- Forms the inner flank of a grooved wheel that runs on a rail tube of 25 mm diameter.
- Datum: the wheel's axis and its middle plane.
- The outer flank belongs to a pressed 4 mm dish, already tooled. Its back is flat in the middle plane up to 180 mm diameter, then flares away to a rim of 230 mm. It touches the tube 40 degrees from the crown. This part is fixed to that flat back for good.
- Three holes of 35 mm pierce the dish on a 120 mm circle and should stay open.
- Load: 3.2 kN per wheel, which pushes each flank sideways with 1.3 kN at every turn.
- On the inner side, fixed parts begin 20 mm from the middle plane.
- Wet rails. 1,600 a year.

The tube should bear equally on both flanks, so this one must mirror the dish. The simplest way is to press it in the dish's own tools, from the same 4 mm S355, and punch out the middle. At 1,600 a year that saves a second set of tools.

The flank is hollow, with a radius of 14 mm against the tube's 12.5. A straight cone would touch on a narrower area and wear sooner. From the flat web a knee with a 12 mm inside radius leads into it, and the rim ends at 230 mm, about 18 mm from the middle plane.

The bore is 164 mm. The dish's holes reach out to 155, so they stay open, and an 8 mm flat land remains up to 180. One weld runs round this bore and another round the root of the groove; between them they hold the 1.3 kN that pries the flanks apart.

The part in CadQuery (millimetres):

```python
"""Wheel ring. Welded to the back of the dish, round its bore and round the root of the groove."""

from math import acos, cos, radians, sin, tan
import cadquery as cq

WHEEL_D, WEB_D, DISH_T, DISH_R = 230, 180, 4, 12  # thickness and inside radius of the knee
TRACK_D, FLANK_R, CONTACT_ANGLE, LIP_ANGLE = 25, 14, radians(40), radians(15)  # two hollow flanks bear on the 25 mm rail tube, this far each side of its crown; it rolls on 208
RING_BORE = 164  # the groove's inner flank is a dish without its middle
KNEE_R = DISH_R + DISH_T  # on the rail's side
KNEE_ANGLE = acos((KNEE_R + (FLANK_R - TRACK_D / 2) * sin(CONTACT_ANGLE)) / (KNEE_R + FLANK_R))  # where the knee runs into the flank


def dish_line(depth, radius):
    """The points of the dish's face from its middle out to a radius: web, knee, flank and lip. depth is 0 on the rail's side and the thickness on the other."""

    def knee(angle):
        r = KNEE_R - depth
        return (WEB_D / 2 + r * sin(angle), KNEE_R - r * cos(angle))

    def flank(angle):
        r = FLANK_R + depth
        x = WEB_D / 2 + (KNEE_R + FLANK_R) * sin(KNEE_ANGLE)
        z = KNEE_R - (KNEE_R + FLANK_R) * cos(KNEE_ANGLE)
        return (x - r * sin(angle), z + r * cos(angle))

    x, z = flank(LIP_ANGLE)
    return [
        (0, depth),
        knee(0),
        knee(KNEE_ANGLE / 2),
        knee(KNEE_ANGLE),
        flank((KNEE_ANGLE + LIP_ANGLE) / 2),
        (x, z),
        (radius, z + (radius - x) * tan(LIP_ANGLE)),
    ]


rail, back = [dish_line(depth, WHEEL_D / 2) for depth in (0, DISH_T)]

result = (
    cq.Workplane("XZ")
    .moveTo(*rail[0])
    .lineTo(*rail[1])
    .threePointArc(rail[2], rail[3])
    .threePointArc(rail[4], rail[5])
    .lineTo(*rail[6])
    .lineTo(*back[6])
    .lineTo(*back[5])
    .threePointArc(back[4], back[3])
    .threePointArc(back[2], back[1])
    .lineTo(*back[0])
    .close()
    .revolve(360, (0, 0), (0, 1))
    .faces("<Z")
    .workplane(origin=(0, 0, 0))
    .hole(RING_BORE)
)
```
